One stud, two jobs on the same robot arm, so 400 a year. Each is fixed in a reamed 25 mm bore, 31 deep, in a machined iron face, and carries its part from 6 mm above that face.

Job one: the inner ring of an idler gear's bearing, 25 bore and 20.6 wide, which must be clamped tight. The gear loads it with 1.6 kN.

Job two: a swinging stop lever, 19.5 mm thick with a 25.1 mm bore, which must stay free to turn. When the arm runs into its stop, the lever pushes sideways on the stud with up to 17 kN, about 16 mm above the face.

A washer 40 mm across and 6 thick, under an M10 x 25 screw, holds either part on.

The length of the upper journal settles both jobs. At 20 mm it is 0.6 shorter than the bearing's ring, so the washer clamps the ring, and 0.5 longer than the lever, so the same washer leaves the lever free.

The stop is the load that counts: 17 kN x 16 mm = 270 N m at the face. There the stud is 25 mm with the end of the screw's drilled hole inside, which makes about 180 MPa. Heat-treated 42CrMo4 bar carries that well, and is turned as supplied.

A collar 32 mm across and 6 high sets the height of both parts and rests on the iron. Below it a shank 28 mm long is ground 0.03 over its bore and pressed in; the bore's last 3 mm stay free. The journal is ground too, for the bearing. The M10 thread is 24 mm deep.

The collar has a 0.4 radius at its foot and another at its top, and each needs a chamfered edge against it. The gear's bore in the iron has one of 0.5, and the bearing's ring is rounded. The lever's bore in the iron is sharp, and so is the lower edge of the lever's own bore: left so, they hold the collar up to 0.4 off the iron, and the lever up to 0.4 off the collar. I ask the designers of the base casting and of the lever for a 0.5 chamfer on these two edges, cut before the stud is pressed in. It clears the 0.4 radii, as it does at the gear, so one stud still serves both jobs.

CAD program (CadQuery, mm):

```python
"""Idler stud."""

import math
import cadquery as cq

PITCH = {3: 0.5, 4: 0.7, 5: 0.8, 6: 1, 8: 1.25, 10: 1.5, 12: 1.75, 16: 2, 24: 3}  # metric coarse
TAP_DRILL = {3: 2.5, 4: 3.3, 5: 4.2, 6: 5, 8: 6.8, 10: 8.5, 12: 10.2, 16: 14, 24: 21}
PRESS = 0.03
DRILL_POINT = 0.3  # length of a drill's point, in diameters


def tapped(size, depth):
    """A tapped hole down from the origin, with its tap drill's point."""
    d = TAP_DRILL[size]
    drilled = depth + math.ceil(2.5 * PITCH[size])
    return (
        cq.Workplane("XZ")
        .polyline([
            (0, -drilled - DRILL_POINT * d),
            (d / 2, -drilled),
            (d / 2, -depth),
            (size / 2, -depth),
            (size / 2, 0),
            (0, 0),
        ])
        .close()
        .revolve(360, (0, 0), (0, 1))
    )


STUD, STUD_DEPTH = 25, 28  # the shank's diameter and length
JOINT_FACE = 155
GEAR_5_Y = 159
IDLER_BEARING = (25, 52, 20.6)  # 3205
IDLER_SHOULDER = 2
STUD_COLLAR, STUD_COLLAR_TOP = 32, GEAR_5_Y + IDLER_SHOULDER - JOINT_FACE
STUD_TOP = STUD_COLLAR_TOP + 20

SHANK_R = (STUD + PRESS) / 2
SEAT_R = IDLER_BEARING[0] / 2
FILLET = 0.4
SHANK_CHAMFER, SEAT_CHAMFER = 1, 0.5

stud = (
    cq.Workplane("XZ")
    .moveTo(0, -STUD_DEPTH)
    .lineTo(SHANK_R - SHANK_CHAMFER, -STUD_DEPTH)
    .lineTo(SHANK_R, -STUD_DEPTH + SHANK_CHAMFER)
    .lineTo(SHANK_R, -FILLET)
    .tangentArcPoint((FILLET, FILLET))
    .lineTo(STUD_COLLAR / 2, 0)
    .lineTo(STUD_COLLAR / 2, STUD_COLLAR_TOP)
    .lineTo(SEAT_R + FILLET, STUD_COLLAR_TOP)
    .tangentArcPoint((-FILLET, FILLET))
    .lineTo(SEAT_R, STUD_TOP - SEAT_CHAMFER)
    .lineTo(SEAT_R - SEAT_CHAMFER, STUD_TOP)
    .lineTo(0, STUD_TOP)
    .close()
    .revolve(360, (0, 0), (0, 1))
)

# end screw
result = stud.cut(tapped(10, 24).translate((0, 0, STUD_TOP)))
```
